- Fitted to the foot of a lamp's sliding stem tube, it guides the tube inside a fixed outer tube over 227 mm of travel, against the lamp's 1.5 N m overhang.
- Datum: the sliding tube's lower end. That tube is 13 mm outside and tapped M11 x 1, 14.5 mm deep.
- The fixed tube has a 16 mm bore with one rib along it, 3 mm wide and 1 mm high. The stem must not turn: up to 1.5 N m when an arm is pushed against its stop, until the base turns on the table.
- An open spring ring rides on this part and rubs on the bore: 8 mm high, 0.5 mm thick.
- A cord grip with a 1/8 IPS thread (10.1 mm, 27 per inch), 7 mm long, screws in from below and passes on a cord pull of 156 N.
- The flat cord, 6.8 x 3.4 mm, runs through.
- At full height its upper face stops against a bush with a 13.2 mm bore.
- Yearly need: 3,000.

Two threads, a bearing surface and a cord way on one axis make this a turned part. I use free-cutting brass, which turns and threads cleanly.

The head is 15.7 mm across and 14 mm high, with 0.15 mm of play a side. It is wider than the stem tube, so its shoulder forms the stop at full height. Between two 2.8 mm lands the head is turned down to 14.6 mm, which leaves 8.4 mm for the 8 mm spring ring.

A keyway 3.2 mm wide runs the head's full height. At 1.5 N m the rib pushes with about 200 N on roughly 5 mm² of its side at the two lands, or 40 MPa. Its floor, 6.8 mm from the axis, leaves 1.75 mm of wall over the cord grip's thread.

Above the head a spigot screws into the stem, with a 9.6 mm run-out neck. The keyway holds only the head, and a push on the arm one way would unscrew the stem from it, so the spigot is fitted with medium thread locker. On its 11 mm of thread 1.5 N m gives about 0.8 MPa of shear, and such a locker holds several. Around the 7.5 mm cord bore the neck has 28 mm² of metal, so a 156 N pull gives under 6 MPa.

CAD program (OpenSCAD, mm):

```openscad
// Guide bush.

$fn = 96;

EDGE = 0.3;    // broken edges of turned pieces
THROUGH = 30;  // length of a cut that runs out of a small piece
OUTER_D = 19;
KEYWAY_W = 3.2;
KEYWAY_FLOOR = 6.8;
GUIDE_D = 15.7;
GUIDE_H = 14;
GUIDE_BORE = 7.5;
GUIDE_WAIST = 14.6;
GUIDE_LAND = 2.8;
GUIDE_THREAD = 11;
GUIDE_L = 13;
GUIDE_NECK = 9.6;
NECK_W = 2;
RELIEF_TAP = 9;
IPS_D = 10.1;
IPS_CORE = 9.2;
eps = 0.01;

module disc(d, z0, z1) {
    translate([0, 0, z0])
        cylinder(d = d, h = z1 - z0);
}

module make_ring(d, hole, h) {
    linear_extrude(height = h)
        difference() {
            circle(d = d);
            circle(d = hole);
        }
}

module guide() {
    hull() {
        disc(GUIDE_D - 2 * EDGE, -GUIDE_H, 0);
        disc(GUIDE_D, EDGE - GUIDE_H, -EDGE);
    }
}

module neck() {
    disc(GUIDE_NECK, -eps, NECK_W + eps);
}

module thread() {
    hull() {
        disc(GUIDE_THREAD, NECK_W, GUIDE_L - 2 * EDGE);
        disc(GUIDE_THREAD - 4 * EDGE, NECK_W, GUIDE_L);
    }
}

module bush() {
    difference() {
        union() {
            guide();
            neck();
            thread();
        }
        disc(GUIDE_BORE, -GUIDE_H - eps, GUIDE_L + eps);
        disc(IPS_CORE, -GUIDE_H - eps, RELIEF_TAP + 2 - GUIDE_H);
        disc(IPS_D, -GUIDE_H - eps, RELIEF_TAP - GUIDE_H);
        translate([0, 0, GUIDE_L - EDGE])
            cylinder(r1 = GUIDE_BORE / 2, r2 = GUIDE_BORE / 2 + EDGE + eps, h = EDGE + eps);
    }
}

module waist() {
    translate([0, 0, GUIDE_LAND - GUIDE_H])
        make_ring(OUTER_D, GUIDE_WAIST, GUIDE_H - 2 * GUIDE_LAND);
}

module keyway() {
    translate([KEYWAY_FLOOR, -KEYWAY_W / 2, -GUIDE_H - eps])
        cube([THROUGH, KEYWAY_W, GUIDE_H + 2 * eps]);
}

difference() {
    bush();
    waist();
    keyway();
}
```
